- Job: one of three equal rails that hold a washable filter behind a hinged stainless grille in an air shower. They stand left, right and below, so that the filter lifts out.
- Datum: the back of the grille, at the filter's middle.
- Filter: 460 wide, 360 high, 18 mm deep, with a square-edged frame whose rim is 15 mm wide. It needs 0.5 mm of play at each side.
- A soft foam strip, 6 mm thick when free, lies on the grille under that rim. It must stay lightly squeezed, yet let the filter slide.
- Room: up to 249 mm sideways from the middle and 200 mm below it.
- Load: air at up to 150 Pa pushes the filter away from the grille, 150 x 0.46 x 0.36 = 25 N over three rails.
- Dusty room air at 10 to 35 °C; monthly washing of the filter.
- Quantity: 2400 a year.

The rail must hold the filter against its foam and leave its path upward free. I fold a Z from a laser-cut strip of 0.91 mm 304, which spot-welds to the stainless grille and needs no coating.

The lip's inner face stands 23.3 mm above the grille. An 18 mm filter flat on the lip leaves 5.3 mm for the 6 mm foam, so the squeeze is 0.7 mm. Where the filter's square edge bears on the web, as it does on the lower rail, the bend's inside radius of 0.91 mm can hold it that much nearer the grille: 4.4 mm for the foam, and a squeeze of 1.6 mm. Either is enough to touch all round, and light enough to slide.

The lip reaches 12 mm inward, so it stays on the 15 mm rim and covers no filter mat. The 14 mm foot points outward, because an inward one would lie under the foam. It ends 244.5 mm from the middle at the sides and 194 mm below, inside the room given.

The load is small. 25 N over 3 x 340 mm, up to 20 mm from spot welds in the middle of the foot, bends the sheet with about 3.5 MPa. One length of 340 mm serves all three places.

The model, in OpenSCAD:

```openscad
// Prefilter guide.
// z = 0 is the back of the grille, y = 0 the middle of the rail's length, and
// x = 0 the web's face toward the filter, with +x pointing away from the filter.
// That face stands 230.5 mm from the filter's middle at the sides, 180 mm below it.

$fn = 96;

SKIN = 0.91;
PREFILTER_D = 18;
PREFILTER_GAP = 4.4;
GUIDE_L = 340;
GUIDE_FOOT = 14;
GUIDE_LIP = 12;

top = PREFILTER_GAP + PREFILTER_D + SKIN;
bend_r = SKIN;            // inner radius of a bend
outer_r = bend_r + SKIN;

// Points of a quarter arc about c, from angle a to angle b.
function arc(c, r, a, b) =
    let (n = $fn / 4)
    [for (i = [0:n]) let (w = a + (b - a) * i / n) c + r * [cos(w), sin(w)]];

// The section of the folded sheet: lip, web and foot.
module section() {
    lip_bend = [-bend_r, top - bend_r];
    foot_bend = [outer_r, outer_r];
    polygon(concat(
        [[-GUIDE_LIP, top]],
        arc(lip_bend, bend_r, 90, 0),
        arc(foot_bend, outer_r, 180, 270),
        [[GUIDE_FOOT, 0], [GUIDE_FOOT, SKIN]],
        arc(foot_bend, bend_r, 270, 180),
        arc(lip_bend, outer_r, 0, 90),
        [[-GUIDE_LIP, top + SKIN]]
    ));
}

module guide() {
    rotate([90, 0, 0])
        linear_extrude(GUIDE_L, center = true)
            section();
}

guide();
```
